Three copper bars of a 690 V busbar must stay apart while a PA6-GF30 V0 housing is moulded round them. This part holds them and stays inside as phase insulation.

Datum: x = 0 at mid-length, y = 0 on the middle bar's plane, positive to the rear, z = 0 at the bars' lower edges.

- Bars: 1.5 mm thick, 7 high, 95 long, lower corners cut 5 mm at 45°. Centres (x, y): (−13.7, 2.7), (0, 0), (13.7, −2.7). They drop in from above.
- Front and middle bars' branches turn rearward on a 1.5 mm inside radius, centred 2.25 behind their bar's plane at z = 8.7.
- Mould cores, 8 wide and centred on y = 0.25, carry the part at x = ±22.5 (17 long) and ±62.5 (6 long); their tops may be shaped.
- Melt enters below, at x = −51.5, 5.5 and 51.5.
- Room: x ±66, y ±4.7, down to z = −3.
- 6 kV impulse between bars.
- 200,000 a year.

The bars' faces are 1.2 mm apart, so the barriers can be 1.1 mm at the foot, tapering by 0.5° draft. About 1 mm remains at the bars' top edges, or 6 kV/mm at the impulse.

I use the housing's own resin, PA6-GF30 V0, so that the two can fuse. Each barrier runs unbroken along the part and ends in a narrow ridge that the melt can heat through. The ridge tops are at z = 9.5, which passes inside the branches' bends. The ridges also lead the bars in.

A 1.8 mm floor joins the barriers, with 3 mm lips outside the outer bars, bevelled at the top. Six 45° ramps, 2 mm high, fit the bars' cut corners and centre them along x.

Four notches, 0.8 mm deep with sloping flanks, centre the part on the mould cores. Over the gates the floor narrows from 8.6 to 6 mm for 18 mm of length, so the melt can rise on both sides. It is injection moulded, with blades forming the channels.

CAD program (CadQuery, mm):

```python
"""Carrier. Three channels that part the spines (the bars) while the housing is moulded round them.

Here z = 0 is the housing's underside, 4.8 below the bars' lower edges.
"""

from math import radians, tan
import cadquery as cq

DEVICE_PITCH, POLE_PITCH = 45, 13.7
POLE_X = {"L1": -POLE_PITCH, "L2": 0, "L3": POLE_PITCH}
LENGTH = 134
DEPTH = 10.5
DRAFT = 0.5
EDGE_R = 0.4
RIB_X = [(i - 1.5) * DEVICE_PITCH for i in range(4)]
POCKET_L, POCKET_W, POCKET_R, POCKET_Y, POCKET_DRAFT = 17, 8, 0.6, 0.25, 5
END_POCKET_L, END_POCKET_X = 6, 62.5
NOTCH_L, NOTCH_Y, NOTCH_ANGLE = 7.5, 0.3, 20
POCKET_Z, NOTCH_Z = 3, 3.8  # shallow, so that the spines run straight over them
COPPER = 1.5
NECK_W = 5
SPINE_L = 2 * DEVICE_PITCH + NECK_W
SPINE_Z = 4.8
SPINE_PITCH = 2.7
SPINE_Y = {"L1": SPINE_PITCH, "L2": 0, "L3": -SPINE_PITCH}
CARRIER_L, CARRIER_W, WAIST_L, WAIST_W = 130, 8.6, 18, 6
PACK_W, LIP_H, STOP_H = 2 * SPINE_PITCH + COPPER, 3, 2
BARRIER_T, BARRIER_Z, RIDGE_H, RIDGE_ANGLE = 1.1, 13.8, 0.5, 35


def channels():
    """The three spines' middle planes."""
    return [cq.Workplane("XZ", origin=(x, SPINE_Y[phase], 0)) for phase, x in POLE_X.items()]


def pockets():
    """Raised tops of the four mould cores that bear the carrier; they cut the notches that centre it."""
    outlines = (
        cq.Sketch()
        .push([(-DEVICE_PITCH / 2, POCKET_Y), (DEVICE_PITCH / 2, POCKET_Y)])
        .rect(POCKET_L, POCKET_W)
        .reset()
        .push([(-END_POCKET_X, POCKET_Y), (END_POCKET_X, POCKET_Y)])
        .rect(END_POCKET_L, POCKET_W)
        .reset()
        .vertices()
        .fillet(POCKET_R)
    )
    notches = (
        cq.Sketch()
        .push([(x, NOTCH_Y - DEPTH / 4) for x in RIB_X])
        .trapezoid(NOTCH_L + DEPTH / tan(radians(NOTCH_ANGLE)), DEPTH / 2, NOTCH_ANGLE)
        .reset()
    )
    cores = cq.Workplane("XY").placeSketch(outlines).extrude(NOTCH_Z, taper=POCKET_DRAFT)
    return cores.intersect(
        cq.Workplane("XY", origin=(0, 0, POCKET_Z))
        .placeSketch(notches)
        .extrude(NOTCH_Z - POCKET_Z, taper=POCKET_DRAFT)
    )


# Floor with bevelled lips for the outer spines; the housing's melt rises past its three waists
plan = (
    cq.Sketch()
    .rect(CARRIER_L, CARRIER_W)
    .rarray(DEVICE_PITCH, CARRIER_W, 3, 2)
    .rect(WAIST_L, CARRIER_W - WAIST_W, mode="s")
    .reset()
    .vertices()
    .fillet(EDGE_R)
)
lip_z = SPINE_Z + LIP_H
bevel_z = lip_z - (CARRIER_W - PACK_W) / 2 * tan(radians(RIDGE_ANGLE))
pack = (
    cq.Workplane("YZ")
    .polyline([
        (-PACK_W / 2, SPINE_Z),
        (PACK_W / 2, SPINE_Z),
        (PACK_W / 2, bevel_z),
        (CARRIER_W / 2, lip_z),
        (-CARRIER_W / 2, lip_z),
        (-PACK_W / 2, bevel_z),
    ])
    .close()
    .extrude(LENGTH / 2, both=True)
)
carrier = (
    cq.Workplane("XY", origin=(0, 0, POCKET_Z))
    .placeSketch(plan)
    .extrude(lip_z - POCKET_Z, taper=DRAFT)
    .cut(pack)
)

# Two unbroken phase barriers, 2.5 higher than the spines; their sharp ridges lead these in and fuse with the housing
barriers = (
    cq.Workplane("XY", origin=(0, 0, SPINE_Z))
    .pushPoints([(0, -SPINE_PITCH / 2), (0, SPINE_PITCH / 2)])
    .rect(CARRIER_L - 2 * EDGE_R, BARRIER_T)
    .extrude(BARRIER_Z - SPINE_Z, taper=DRAFT)
    .faces(">Z")
    .wires()
    .toPending()
    .extrude(RIDGE_H, taper=RIDGE_ANGLE)
)
carrier = carrier.union(barriers)

# Ramps centre each spine by its cut corners
ramps = (
    cq.Sketch()
    .push([(x, SPINE_Z + STOP_H / 2) for x in (-(SPINE_L - NECK_W) / 2, (SPINE_L - NECK_W) / 2)])
    .trapezoid(NECK_W, STOP_H, 45)
    .reset()
)
for channel in channels():
    carrier = carrier.union(channel.placeSketch(ramps).extrude(SPINE_PITCH / 2, both=True))

result = carrier.cut(pockets())
```
